The back of a hand-held drone controller closes the case, houses its battery and lets it stand on a table with the face tilted 12° towards the user. We make 120 a year.

Origin on the face at the centre button, y away from the user, z up from the face. The front half ends at z = -24 with an outline 172 mm wide, from y = -41 to 121. Its rim is rebated 2.3 mm deep, leaving a 1.3 mm outer wall. It has bosses for 2.9 x 9.5 mm screws with 5.5 mm heads at (±58, -22) and (±24, 101), ending at z = -24.

The table's plane passes 46 mm below the origin. The battery, 67 x 37 x 19 mm and 92 g, lies parallel to it on 1 mm tape, centred 70 mm further along. Ribs of the front half press it down. Its leads leave on the user's side, 15 mm left of centre. Fingers grip round the back.

The battery is too thick for a flat back, and the case has to tilt. One hump does both jobs: it holds the battery, gives the fingers an edge, and props up the far end. Its sole and a flat on the near edge lie in the table's plane.

The shape has no constant draft or thickness to suit a cheap mould, so at 120 a year it is printed in PA12 powder, with the outside down for a smoother skin. The walls are nominally 2.5 mm. The flat thins the near edge to 1.4 mm, the hump's far side narrows to 1.9 mm just above the sole, and the wells have 1.6 mm round them; PA12 powder prints walls down to about 1 mm.

A fence 13 mm high and 2 mm thick keeps the battery from sliding, with 0.5 mm of play on each side and an 8 mm gap for its leads. The front half's ribs stop it from lifting.

A 2 mm lip enters the rebate with 0.3 mm of play and lines up the halves. The screws sit in 6.4 mm wells on floors 3 mm thick, so 6.5 mm of thread reaches the bosses. The two far wells would break through the hump's slope in a thin edge; I open them there as channels.

The part in CadQuery (millimetres):

```python
"""Rear shell."""

import math
import cadquery as cq

SIDES = (-1, 1)
CLEAR_M3 = 3.4
LEAD_IN = 0.4
RADIO_AT, RADIO_TILT = (-241.5, -52.5, 45), 12
RADIO_PLAN = [(0, -34), (32, -33.5), (60, -32), (72, -27), (79, -17), (81.5, 0), (82, 36), (81, 70), (77, 88), (67, 101), (53, 110), (30, 115.5), (0, 118)]
FRONT_ROWS = [(0, 82, -34, 118), (-12, 85, -38, 120), (-24, 86, -41, 121)]
REAR_ROWS = [FRONT_ROWS[-1], (-32, 84, -40, 120), (-40, 79, -36, 116)]
SHELL_WALL = 2.5
BACK_EDGE_R = 4
REBATE_WALL, LIP_H, LIP_PLAY = 1.3, 2, 0.3
SEAM_Z, BACK_Z = FRONT_ROWS[-1][0], REAR_ROWS[-1][0]
HUMP_ROOT, HUMP_SOLE, HUMP_Y, SOLE_Y, HUMP_R = (124, 84, 24), (92, 56, 14), 64, 70, 6  # cell bay and finger grip
NEAR_SCREWS, FAR_SCREWS = [(s * 58, -22) for s in SIDES], [(s * 24, 101) for s in SIDES]
SHELL_SCREWS = NEAR_SCREWS + FAR_SCREWS
TOWER_D = 9.6
TOWER_BORE = 6.4
TOWER_FLOOR = 3
BOARD_W = 160
TX_PACK_SIZE = (67, 37, 19)
FENCE_WALL, FENCE_H, FENCE_PLAY, FENCE_GAP = 2, 13, 0.5, 8  # cradle round the pack, with a gap for its leads
TX_LEAD_X = -15
SOLE = cq.Location((0, 0, -RADIO_AT[2] / math.cos(math.radians(RADIO_TILT))), (1, 0, 0), -RADIO_TILT)  # the table, seen from the controller
CELL_BAY = SOLE * cq.Location((0, SOLE_Y, SHELL_WALL))


def radio_outline(row, inset=0):
    """The controller's plan, stretched to one of its rows."""
    z, half, near, far = row
    _, half0, near0, far0 = FRONT_ROWS[0]
    right = [(x * (half - inset) / half0, near + inset + (y - near0) * (far - near - 2 * inset) / (far0 - near0), z) for x, y in RADIO_PLAN]
    points = right[::-1] + [(-x, y, z) for x, y, z in right[1:-1]]
    spline = cq.Edge.makeSpline([cq.Vector(*p) for p in points], periodic=True)
    return cq.Face.makeFromWires(cq.Wire.assembleEdges([spline]))


def radio_loft(rows, inset=0):
    return cq.Workplane(obj=cq.Solid.makeLoft([radio_outline(row, inset).outerWire() for row in rows]))


def radio_prism(row, inset, height):
    return cq.Workplane(obj=cq.Solid.extrudeLinear(radio_outline(row, inset), cq.Vector(0, 0, height)))


def rounded_rect(width, height, radius):
    return cq.Sketch().rect(width, height).vertices().fillet(radius).reset()


def hump(inset):
    root = rounded_rect(HUMP_ROOT[0] - 3 * inset, HUMP_ROOT[1] - 3 * inset, HUMP_ROOT[2] - inset)
    sole = rounded_rect(HUMP_SOLE[0] - inset, HUMP_SOLE[1] - inset, HUMP_SOLE[2] - inset / 2)
    return (
        cq.Workplane("XY")
        .placeSketch(
            root.moved(cq.Location((0, HUMP_Y, BACK_Z + 1 + inset))),
            sole.moved(SOLE * cq.Location((0, SOLE_Y, inset))),
        )
        .loft()
        .faces("<Z")
        .edges()
        .fillet(HUMP_R - inset)
    )


def pack_fence():
    inside = [v + 2 * FENCE_PLAY for v in TX_PACK_SIZE[:2]]
    outside = [v + 2 * FENCE_WALL for v in inside]
    base = cq.Workplane("XY", origin=(0, 0, -1))
    pocket = base.rect(*inside).extrude(FENCE_H + 1).edges("|Z").fillet(FENCE_PLAY)
    return (
        base.rect(*outside)
        .extrude(FENCE_H + 1)
        .edges("|Z")
        .fillet(FENCE_WALL + FENCE_PLAY)
        .cut(pocket)
        .faces(">Z")
        .wires(cq.selectors.AreaNthSelector(0))
        .edges()
        .chamfer(2 * LEAD_IN)
        .cut(cq.Workplane("XY").box(FENCE_GAP, 3 * FENCE_WALL, FENCE_H).translate((TX_LEAD_X, -inside[1] / 2, FENCE_H)))
    )


rows = [(SEAM_Z + 0.5, *REAR_ROWS[0][1:]), REAR_ROWS[1], (BACK_Z + SHELL_WALL, *REAR_ROWS[2][1:])]
seam, reach = REAR_ROWS[0][1:], 2 * BOARD_W

towers = cq.Workplane("XY").pushPoints(SHELL_SCREWS).circle(TOWER_D / 2).extrude(reach / 2, both=True)
room = radio_loft(rows, SHELL_WALL).union(hump(SHELL_WALL)).cut(towers)

# enters the front shell's rebate
lip = (
    radio_prism((SEAM_Z - 1, *seam), REBATE_WALL + LIP_PLAY, LIP_H + 1)
    .cut(radio_prism((SEAM_Z - 2, *seam), SHELL_WALL + 0.5, 2 * LIP_H + 1))
    .faces(">Z")
    .wires(cq.selectors.AreaNthSelector(-1))
    .edges()
    .chamfer(LEAD_IN)
)

table = cq.Workplane(cq.Plane(SOLE)).rect(reach, reach).extrude(BACK_Z)
screw_holes = cq.Workplane("XY").pushPoints(SHELL_SCREWS).circle(CLEAR_M3 / 2).extrude(reach, both=True)
bores = (
    cq.Workplane("XY", origin=(0, 0, SEAM_Z - TOWER_FLOOR))
    .pushPoints(SHELL_SCREWS)
    .circle(TOWER_BORE / 2)
    .extrude(-reach)
)
# the far screws' wells open through the hump's slope, up to the back
wells = (
    cq.Workplane("XY", origin=(0, 0, BACK_Z))
    .pushPoints(FAR_SCREWS)
    .rect(TOWER_BORE, TOWER_BORE, centered=(True, False))
    .extrude(-reach)
)

shell = (
    radio_loft(REAR_ROWS)
    .edges("<Z")
    .fillet(BACK_EDGE_R)
    .cut(table)  # the near edge lies flat on the table
    .union(hump(0))
    .cut(room)
    .union(lip)
    .union(cq.Workplane(obj=pack_fence().val().moved(CELL_BAY)))
    .cut(screw_holes)
    .cut(bores)
    .cut(wells)
)

result = shell
```
